The top of our valve's air actuator needs a closure that also holds the spring, air inlet, lift stop and position sensor. Datum: the cylinder's rim, 37.8 mm across; plus is up.

- Cylinder: female M35 x 1, 8 mm deep, tightened to 20 N m. Upward load reaches 1 kN.
- Spring: 22 mm outside, 14.8 mm inside, upper end at +6.5 mm. Its space must breathe.
- Piston rod: 7.84 mm, tip at −6.3 mm, rising 0.8 mm. Its O-ring suits an 8.2 mm bore and works from −9.5 to −6.7 mm. An 11 x 3.7 mm plastic bushing with an 11.4 mm barb guides it. The piston's hub rises to −15.4 mm.
- Stop: hollow M6 x 0.5 screw, 6.5 mm long, lower end at −5.5 mm, set from above.
- Air: up to 6.2 bar, female 1/8 NPT on the axis. The fitting's corners sweep 15 mm diameter.
- Sensor: M4 x 0.5 with a 7 mm lock nut, facing a steel ring of 14.8 to 32 mm diameter on the piston.

Limits: 42 mm diameter, +15 mm. Quantity: 3,000 yearly.

Air, stop and rod share the axis, so one stepped bore serves all three: NPT inlet, M6 thread, then the 8.2 mm rod bore with the bushing's pocket. The stop screw can be set through the open inlet. The part is turned from 6061-T6, then the off-axis holes are drilled.

- **Hub:** 14.5 mm outside, so it centres the spring. It ends at −14.9 mm, 0.5 mm above the raised piston.
- **Sensor hole:** 13.5 mm off the axis. There the M4 thread passes 0.5 mm outside the spring, and the lock nut clears the air fitting.
- **Spring room:** 31.6 mm across, to take the sensor too. That leaves 0.95 mm of wall at the thread relief; the upward load adds at most 1,000 N / 97 mm² = 10 MPa to the stress from tightening.
- **Pin holes:** two of 2.5 mm, 27 mm apart, take a pin spanner and vent the spring room. At 20 N m each pin bears 20,000 / 27 = 740 N, or 74 MPa on the 4 mm roof.

The part in OpenSCAD (millimetres):

```openscad
// Cap. Heights run up from the cylinder's underside; the brief's datum, the cylinder's rim, is at CYL_L.

$fn = 96;

EDGE = 0.3;  // broken edges
LEAD = 0.7;  // lead-in of the spigot's thread
RELIEF_W = 2;
RELIEF_OUT = 1.5;
ACT_D = 37.8;
CYL_L = 39.5;
CAP_H = 10.5;
CAP_R = 2;
ACT_TOP = CYL_L + CAP_H;
BUSH_OD = 11;
BUSH_L = 3.7;
BUSH_SUNK = 0.8;
CATCH_D = 11.5;
CATCH_W = 1.1;
ROD_BORE = 8.2;
SPIGOT_D = 35;
SPIGOT_Z = 32;
SPRING_TOP = 46;
SPRING_ROOM_D = 31.6;
HUB_D = 14.5;
GUIDE_Z = 24.6;
GUIDE_TOP = 34.5;
ADJUSTER_D = 6;
INLET_D = 10.24;
INLET_CORE = 8.74;
INLET_TAPER = 1 / 16;
INLET_L = 7.5;
INLET_DEPTH = 9.5;
PIN_HOLE_D = 2.5;  // for a pin spanner; they also vent the spring's room
SENSOR_D = 4;
SENSOR_R = 13.5;

BUSH_Z = GUIDE_Z + BUSH_SUNK;
BUSH_TOP = BUSH_Z + BUSH_L;
eps = 0.01;

// Half section: x is the radius, y the height.
module section() {
    polygon(concat(
        // hub and spring room
        [
            [HUB_D / 2 - EDGE, GUIDE_Z],
            [HUB_D / 2, GUIDE_Z + EDGE],
            [HUB_D / 2, SPRING_TOP],
            [SPRING_ROOM_D / 2, SPRING_TOP],
            [SPRING_ROOM_D / 2, SPIGOT_Z]
        ],
        // spigot with its thread relief
        [
            [SPIGOT_D / 2 - LEAD, SPIGOT_Z],
            [SPIGOT_D / 2, SPIGOT_Z + LEAD],
            [SPIGOT_D / 2, CYL_L - RELIEF_W],
            [(SPIGOT_D - RELIEF_OUT) / 2, CYL_L - RELIEF_W],
            [(SPIGOT_D - RELIEF_OUT) / 2, CYL_L]
        ],
        // head with its rounded rim
        [[ACT_D / 2, CYL_L]],
        [for (i = [0 : 24]) let (a = i * 90 / 24)
            [ACT_D / 2 - CAP_R + CAP_R * cos(a), ACT_TOP - CAP_R + CAP_R * sin(a)]],
        // tapered inlet
        [
            [INLET_D / 2 + EDGE, ACT_TOP],
            [(INLET_D - EDGE * INLET_TAPER) / 2, ACT_TOP - EDGE],
            [(INLET_D - INLET_L * INLET_TAPER) / 2, ACT_TOP - INLET_L],
            [(INLET_CORE - INLET_L * INLET_TAPER) / 2, ACT_TOP - INLET_L],
            [(INLET_CORE - INLET_DEPTH * INLET_TAPER) / 2, ACT_TOP - INLET_DEPTH]
        ],
        // adjuster and rod bores
        [
            [ADJUSTER_D / 2, ACT_TOP - INLET_DEPTH],
            [ADJUSTER_D / 2, GUIDE_TOP],
            [ROD_BORE / 2, GUIDE_TOP],
            [ROD_BORE / 2, BUSH_TOP + EDGE],
            [ROD_BORE / 2 + EDGE, BUSH_TOP]
        ],
        // bushing seat
        [
            [BUSH_OD / 2, BUSH_TOP],
            [BUSH_OD / 2, BUSH_Z + CATCH_W],
            [CATCH_D / 2, BUSH_Z + CATCH_W],
            [CATCH_D / 2, BUSH_Z],
            [BUSH_OD / 2, BUSH_Z],
            [BUSH_OD / 2, GUIDE_Z + EDGE],
            [BUSH_OD / 2 + EDGE, GUIDE_Z]
        ]
    ));
}

// A hole from the spring's room through the top.
module top_hole(d) {
    translate([SENSOR_R, 0, SPRING_TOP - eps])
        cylinder(d = d, h = ACT_TOP - SPRING_TOP + 2 * eps);
}

difference() {
    rotate_extrude() section();
    rotate([0, 0, 180]) top_hole(SENSOR_D);
    for (a = [90, 270])
        rotate([0, 0, a]) top_hole(PIN_HOLE_D);
}
```
